Design the liquid tank of a spraying drone: at least 16 litres, 20 kg, vented, 600 a year with a cheap tool. Datum: the aircraft's middle, level with the tank's side seats.

- **Brackets, M5:** on level seats 192 mm out, 46 mm fore and aft; and on walls leaning in 15 degrees, 163 mm out, 53 mm up.
- **Legs:** 218 mm out, 100 mm fore and aft, 27 mm thick at their joints.
- **Battery, on top:** 150 x 215 mm, 6.3 kg, must not slide sideways or back. Its tray has four M5 screws 76 mm up, 52 mm out, 88 mm behind and 72 mm ahead.
- **Pump, below:** four M5 screws 154 mm down, 30 mm out, 38 and 78 mm ahead.
- **Outlet:** 16 mm, in the floor at the aircraft's middle.
- **Filler ring:** welded on 84 mm up, 212 mm ahead, leaning 14 degrees forward, with a 101 mm mouth.
- **Spare M5 threads, nothing mounted on them yet:** two on top, 96 mm up, 135 mm out and 59 mm ahead; four in the sloping front, 37 mm out, one pair 142 mm ahead and 140 mm down, the other 166 mm ahead and 122 mm down.

HDPE resists crop chemicals and can be welded. At 600 a year I rotomould it, as that tool is cheap and forms one closed, hollow piece. The wall is 3 mm and the outer edges are rounded to 9 mm. Venting leaves only the liquid's own pressure, about 0.03 bar.

The sides, front and back slope in towards a small flat floor, so liquid runs to the outlet. Hollow ledges reach out to 206 mm at each side for the brackets, with corners cut back round the legs.

On top, two hollow rails rise 20 mm, 152 mm apart at their feet, and keep the battery from sliding sideways. A lower step behind stops it from sliding back. A round column at the front carries the filler ring.

Moulded threads would be weak, so holes of 10 mm are drilled for closed threaded bosses, which are welded in. Mouth and outlet are cut after moulding.

The part in CadQuery (millimetres):

```python
"""Tank."""

import math
import cadquery as cq

BOSS_D = 10
TANK_WALL, TANK_EDGE, TANK_SIDE, TANK_TOP, TANK_BOTTOM, RAIL_TOP = 3, 9, 172, 76, -154, 96
CHIN = (-90, -52, (0, -125, TANK_BOTTOM))
SIDE_LEAN, SIDE_SCREW_UP = 15, 36
TANK_BODY = ((0, SIDE_LEAN, (TANK_SIDE, 0, 18)), (0, 0, (TANK_SIDE, 0, 18)), (0, -33, (118, 0, TANK_BOTTOM)), (-54, 40, (165, -130, 18)), (-54, -10, (165, -130, 18)), CHIN,
             (53, 8, (TANK_SIDE, 112, 18)), (53, -24, (TANK_SIDE, 112, 18)), (90, 8, (0, 166, 18)), (90, -12, (0, 166, 18)), (90, -48, (0, 24, TANK_BOTTOM)))
TANK_LEDGE = ((0, 2, (206, 0, -20)), (0, -40, (206, 0, -20)), (-40, 0, (206, -66, 0)), (50, 0, (206, 60, 0)), (-90, 0, (0, -112, 0)), (90, 0, (0, 84, 0)))
TANK_RAIL = ((0, 10, (154, 0, TANK_TOP)), (180, 15, (76, 0, TANK_TOP)), (-90, 15, (0, -78, TANK_TOP)), (90, 20, (0, 100, TANK_TOP)))
RAIL_FLUTES, RAIL_FLUTE_R, RAIL_FLUTE_DEEP = (105, 125), 12, 2  # in the rails' fronts
RAIL_INSERTS = ((-135, -59), (135, -59))
TANK_STOP = ((0, 15, (94, 0, TANK_TOP)), (-90, 15, (0, 114, TANK_TOP)), (90, 15, (0, 152, TANK_TOP)))  # the pack's back stop
NECK_AT = (0, -217, 105)
NECK_TILT = 14
NECK_H = 22
COLUMN_D = 134
MOUTH_D = 101
MOUTH_DEEP = 18
LEDGE_SCREW_X, HANGER_SCREW_Y = 192, (-46, 46)
LEDGE_INSERTS = tuple((x, y) for x in (-LEDGE_SCREW_X, LEDGE_SCREW_X) for y in HANGER_SCREW_Y)
TRAY_Y = 8
TRAY_INSERTS = tuple((x, TRAY_Y + y) for x in (-52, 52) for y in (-80, 80))
PUMP_INSERTS = tuple((x, y) for x in (-30, 30) for y in (-78, -38))
CHIN_INSERTS = tuple((x, y) for x in (-37, 37) for y in (22, 52))  # across, and up the chin
OUTLET_Y, OUTLET_D = 0, 16
SIDES = (-1, 1)


def sin(angle):
    return math.sin(math.radians(angle))


def cos(angle):
    return math.cos(math.radians(angle))


NECK_PLANE = cq.Plane(origin=NECK_AT, xDir=(0, cos(NECK_TILT), sin(NECK_TILT)), normal=(0, -sin(NECK_TILT), cos(NECK_TILT)))
MOUTH_AT = NECK_PLANE.toWorldCoords((0, 0, -NECK_H)).toTuple()
CHIN_PLANE = cq.Plane(origin=CHIN[2], xDir=(1, 0, 0), normal=(0, -cos(CHIN[1]), sin(CHIN[1])))
# z out of the tank's leaning sides, x down them
SIDE_PLANES = [cq.Plane(origin=(s * TANK_SIDE, 0, 18), xDir=(s * sin(SIDE_LEAN), 0, -cos(SIDE_LEAN)), normal=(s * cos(SIDE_LEAN), 0, sin(SIDE_LEAN)))
               for s in SIDES]
INSERT_PLACES = [(cq.Plane(origin=(0, 0, 0)), LEDGE_INSERTS), (cq.Plane(origin=(0, 0, TANK_TOP)), TRAY_INSERTS),
                 (cq.Plane(origin=(0, 0, TANK_BOTTOM)), PUMP_INSERTS), (CHIN_PLANE, CHIN_INSERTS),
                 *((plane, [(-SIDE_SCREW_UP, y) for y in HANGER_SCREW_Y]) for plane in SIDE_PLANES),
                 (cq.Plane(origin=(0, 0, RAIL_TOP)), RAIL_INSERTS)]


def beyond(plane, depth):
    """A big block outside a plane that is sunk so deep."""
    return cq.Workplane(plane).workplane(offset=-depth).rect(2000, 2000).extrude(2000)


def grown(core, amount):
    """A solid grown by an amount all round, with rounded edges."""
    shells = core.solids().shell(amount).shells().vals()
    outside = max(shells, key=lambda shell: shell.Area())
    return cq.Workplane(obj=cq.Solid.makeSolid(outside))


def faceted(facets, bottom, top, wall, mirrored=True):
    """A block with rounded edges, cut by facets and their mirror images, so far under its outside."""
    core = cq.Workplane(origin=(0, 0, bottom + TANK_EDGE)).box(700, 700, top - bottom - 2 * TANK_EDGE, centered=(True, True, False))
    for bearing, lean, (x, y, z) in facets:
        for s in SIDES if mirrored and abs(bearing) != 90 else (1,):
            out = (s * cos(bearing) * cos(lean), sin(bearing) * cos(lean), sin(lean))
            core = core.cut(beyond(cq.Plane(origin=(s * x, y, z), normal=out), TANK_EDGE))
    return grown(core, TANK_EDGE - wall)


def tank_form(wall):
    """The tank as a solid, so far under its outside."""
    column = (
        cq.Workplane(NECK_PLANE)
        .workplane(offset=-NECK_H - TANK_EDGE - 300)
        .cylinder(300, COLUMN_D / 2 - TANK_EDGE, centered=(True, True, False))
        .cut(beyond(CHIN_PLANE, TANK_EDGE + 1))
        .cut(beyond(cq.Plane(origin=(0, 0, TANK_BOTTOM), normal=(0, 0, -1)), 2 * TANK_EDGE))
    )
    column = grown(column, TANK_EDGE - wall)
    _, lean, front = TANK_RAIL[2]
    flutes = (
        cq.Workplane(cq.Plane(origin=front, xDir=(0, -cos(lean), sin(lean)), normal=(0, sin(lean), cos(lean))))
        .pushPoints([(RAIL_FLUTE_R - RAIL_FLUTE_DEEP, x) for x in RAIL_FLUTES])
        .cylinder(RAIL_TOP, RAIL_FLUTE_R + wall)
    )
    rail = faceted(TANK_RAIL, 40, RAIL_TOP, wall, mirrored=False).cut(flutes)
    return (
        faceted(TANK_BODY, TANK_BOTTOM, TANK_TOP, wall)
        .union(faceted(TANK_LEDGE, -80, 0, wall))
        .union(rail)
        .union(rail.mirror("YZ"))
        .union(faceted(TANK_STOP, 50, RAIL_TOP - 6, wall))
        .union(column)
    )


hollow = tank_form(TANK_WALL)
roots = [cq.Vertex.makeVertex(s * (TANK_SIDE - TANK_WALL), 0, -TANK_WALL) for s in SIDES]  # the wall keeps its thickness round the ledges' roots
root_edges = [min(hollow.edges().vals(), key=lambda edge: edge.distance(root)) for root in roots]
hollow = hollow.newObject(root_edges).fillet(TANK_WALL - 0.1)

tank = tank_form(0).cut(hollow)
tank = tank.cut(cq.Workplane(origin=MOUTH_AT).cylinder(2 * MOUTH_DEEP, MOUTH_D / 2))
for plane, points in INSERT_PLACES:
    tank = tank.cut(cq.Workplane(plane).pushPoints(points).cylinder(4 * TANK_WALL, BOSS_D / 2))
tank = tank.cut(cq.Workplane(origin=(0, OUTLET_Y, TANK_BOTTOM)).cylinder(4 * TANK_WALL, OUTLET_D / 2))

result = tank
```
